- Closes the back of a benchtop electrical instrument and braces its frame. 100 a year.
- Datum: x from the centre, right as seen from the front; z up from the bench.
- Floor: steel, top at z 19, rear edge flush with the panel's outer face. It has 4.5 mm holes at x -75, 0 and 75, 13 mm in from that edge.
- Brace: meets the inner face with M4 threads at x 88.5, z 220, 295 and 370. It passes on part of a 30 N push on the front.
- Cover: lowered over the panel. Inside it is 200 mm wide, with the roof at z 475.3 and 16.5 mm corners.
- Mains inlet: body 28 x 48 mm at x 48, z 95; M3 screws 20 mm to each side.
- Fan: 80 mm square at x -38, z 135, holes 71.5 mm apart, blowing in. Warm air leaves near the top.
- Network socket: 22 mm barrel at x 30, z 420.
- Earthed through the frame; wiped with ethanol.

The panel has to hold three bought units, let air through and still be part of the frame. One laser-cut steel sheet, 1.9 mm thick with a single bend, does this. It is zinc-plated because zinc conducts, so the screwed joints to floor and brace also earth it.

- **Foot.** The lower edge turns 22 mm forward and lies on the floor. Its three clinch nuts take screws from below, and their rims stay about 5 mm clear of the bend.
- **Outline.** It is 199 mm wide and ends at z 474.8. That leaves 0.5 mm to the cover at the sides and the roof, so the cover can come down over it.
- **Air.** Nine slots of 62 x 4 mm lie over the fan and eleven of 80 x 4 mm near the top. The outlet has about 3480 mm² against 2200 mm², so it does not throttle the fan. A finger cannot pass a 4 mm slot, and 3 mm bars remain between slots.
- **Inlet.** The opening has 0.2 mm of play all round.

CAD program (CadQuery, mm):

```python
"""Rear panel."""

from math import radians, tan
import cadquery as cq


def grid(dx, dy, x=0, y=0):
    """The four corners of a dx by dy pattern about x, y."""
    return [(x + i * dx / 2, y + j * dy / 2) for j in (-1, 1) for i in (-1, 1)]


HALF = 101.5
BOTTOM = 19
TOP = 492
CORNER = 18
ROOF_FALL = 2.3
SKIN = 1.52
CLINCH_HOLE = {3: 4.2, 4: 5.4}
SHEET = 1.9
BEND_R = 2
REAR = 378
REAR_SCREWS = [(x, REAR - 13) for x in (-75, 0, 75)]
SPINE_Z = 295
SPINE_EDGE = 95.5
SPINE_SCREWS = [(SPINE_EDGE - 7, SPINE_Z + dz) for dz in (-75, 0, 75)]
INLET_AT, INLET, INLET_SCREWS = (48, 95), (28, 48, 40), [(-20, 0), (20, 0)]
FAN_AT = (-38, 135)
FAN_HOLES = grid(71.5, 71.5)
NETWORK_AT = (30, 420)

half = HALF - SKIN - 0.5
top = TOP - REAR * tan(radians(ROOF_FALL)) - SKIN - 0.5  # fits under the roof

# bent sheet with rounded upper corners
panel = (
    cq.Workplane("YZ")
    .moveTo(REAR - 22, BOTTOM)
    .lineTo(REAR - BEND_R - SHEET, BOTTOM)
    .tangentArcPoint((BEND_R + SHEET, BEND_R + SHEET))
    .lineTo(REAR, top)
    .lineTo(REAR - SHEET, top)
    .lineTo(REAR - SHEET, BOTTOM + SHEET + BEND_R)
    .tangentArcPoint((-BEND_R, -BEND_R))
    .lineTo(REAR - 22, BOTTOM + SHEET)
    .close()
    .extrude(half, both=True)
    .edges("|Y and >Z")
    .fillet(CORNER - SKIN)
)

# power inlet
inlet = (
    cq.Workplane("XZ", origin=(INLET_AT[0], REAR, INLET_AT[1]))
    .rect(INLET[0] + 0.4, INLET[1] + 0.4)
    .extrude(SHEET)
    .edges("|Y")
    .fillet(2)
)
panel = panel.cut(inlet)

rear = cq.Workplane("XZ", origin=(0, REAR, 0))
panel = (
    panel.copyWorkplane(rear)
    .center(*INLET_AT)
    .pushPoints(INLET_SCREWS)
    .circle(CLINCH_HOLE[3] / 2)
    .cutBlind(SHEET)
)

# fan
panel = (
    panel.copyWorkplane(rear)
    .center(*FAN_AT)
    .rarray(1, 7, 1, 9)
    .slot2D(62, 4)
    .cutBlind(SHEET)
)
panel = (
    panel.copyWorkplane(rear)
    .center(*FAN_AT)
    .pushPoints(FAN_HOLES)
    .circle(2.6)
    .cutBlind(SHEET)
)

# air outlet
panel = (
    panel.copyWorkplane(rear)
    .center(-38, 400)
    .rarray(1, 7, 1, 11)
    .slot2D(80, 4)
    .cutBlind(SHEET)
)

# network socket and spine screws
panel = panel.copyWorkplane(rear).pushPoints([NETWORK_AT]).circle(11.2).cutBlind(SHEET)
panel = panel.copyWorkplane(rear).pushPoints(SPINE_SCREWS).circle(2.25).cutBlind(SHEET)

# screws through the bottom flange
panel = (
    panel.copyWorkplane(cq.Workplane("XY", origin=(0, 0, BOTTOM)))
    .pushPoints(REAR_SCREWS)
    .circle(CLINCH_HOLE[4] / 2)
    .cutBlind(3)
)

result = panel
```
